A pump lever's tubular arm, 22 mm outside with a 1.5 mm wall, needs an end piece that fits the lever's head and can fold down 17 degrees. Sizes count from the centre of the 6 mm pin on which it folds: the head's slot is 12 mm wide, closed 8.5 mm above the pin and open below; the plunger's eye is 9 mm ahead with the lever closed, and comes to 6.8 mm as the lever is raised; a removable 8 mm pin crosses 11.5 mm behind and stops the folding, with a 90 degree cone that must clamp the piece from one side; the head ends 22 mm behind, its lower corner cut away from 2.5 mm below the pin at that end to 14 mm behind on its underside, 13 mm below the pin, and the tube starts at 25.5 mm on the same axis. Fitters put 300 N on the grip, 195 mm from the 8 mm pin, and 2,000 pieces are needed a year.

The tang is turned from S355, which welds readily to the steel tube. A 22 mm collar, 3 mm long, meets the tube flush for the weld, and an 18.7 mm spigot centres it inside.

The front is 15.8 mm round, milled to 11.8 mm across its flats for the slot. Its weakest section is at the 8 mm hole, where 300 N x 195 mm gives 58.5 Nm and about 190 MPa, against a yield of 345 MPa for S355 bar over 16 mm thick.

The tip ends 6 mm ahead of the fold pin and has a 3 mm chamfer. Folded by 17 degrees, a square corner would rise to 9.3 mm and hit the slot's roof at 8.5 mm; the chamfered one reaches 8.4 mm.

Both holes are reamed. The 8 mm hole has a 9 mm countersink on one side, in which the removable pin's cone seats and takes out the play.

The model, in FreeCAD:

```python
"""Tang. Z runs toward the tube from the collar's front face, 22.5 mm behind the fold pin.

TANG_PIN and KNOB_AT are places (x, z) in the tool with its lever closed: x counts from the plunger's axis,
as do BLOCK_END and TANG_FROM, and z from the tool's long axis.
"""

import FreeCAD as App
import Part
from FreeCAD import Vector

BREAK = 0.5
TANG_PIN = (15, 53)
KNOB_AT = (26.5, 53)
BLOCK_END = 37
LEVER_PIN_D = 6
KNOB_PIN_D = 8
TANG_FROM, TANG_D, TANG_T, TANG_CHAMFER, TANG_COLLAR_L, TANG_SPIGOT_L = 9, 15.8, 11.8, 3, 3, 9
TANG_X = BLOCK_END + 0.5
TUBE_D = 22
TUBE_WALL = 1.5

TANG_HOLES = [(x - TANG_X, d) for x, d in ((TANG_PIN[0], LEVER_PIN_D), (KNOB_AT[0], KNOB_PIN_D))]

tip, spigot, end = TANG_FROM - TANG_X, TUBE_D - 2 * TUBE_WALL - 0.3, TANG_COLLAR_L + TANG_SPIGOT_L

# Shank with its two flats
shank = Part.makeCone(TANG_D / 2 - TANG_CHAMFER, TANG_D / 2, TANG_CHAMFER, Vector(0, 0, tip))
shank = shank.fuse(Part.makeCylinder(TANG_D / 2, -tip - TANG_CHAMFER, Vector(0, 0, tip + TANG_CHAMFER)))
shank = shank.common(Part.makeBox(TUBE_D, TANG_T, -tip, Vector(-TUBE_D / 2, -TANG_T / 2, tip)))

# Collar and spigot
tang = Part.makeCylinder(TUBE_D / 2, TANG_COLLAR_L).multiFuse([
    Part.makeCylinder(spigot / 2, TANG_SPIGOT_L - BREAK, Vector(0, 0, TANG_COLLAR_L)),
    Part.makeCone(spigot / 2, spigot / 2 - BREAK, BREAK, Vector(0, 0, end - BREAK)),
    shank,
])

# Pin holes, countersunk on the -Y flat
for z, d in TANG_HOLES:
    start = Vector(0, -TANG_T / 2, z)
    tang = tang.cut(Part.makeCylinder(d / 2, TUBE_D, start, Vector(0, 1, 0)))
    tang = tang.cut(Part.makeCone(d / 2 + BREAK, d / 2, BREAK, start, Vector(0, 1, 0)))

result = tang.removeSplitter()
Part.show(result)
```
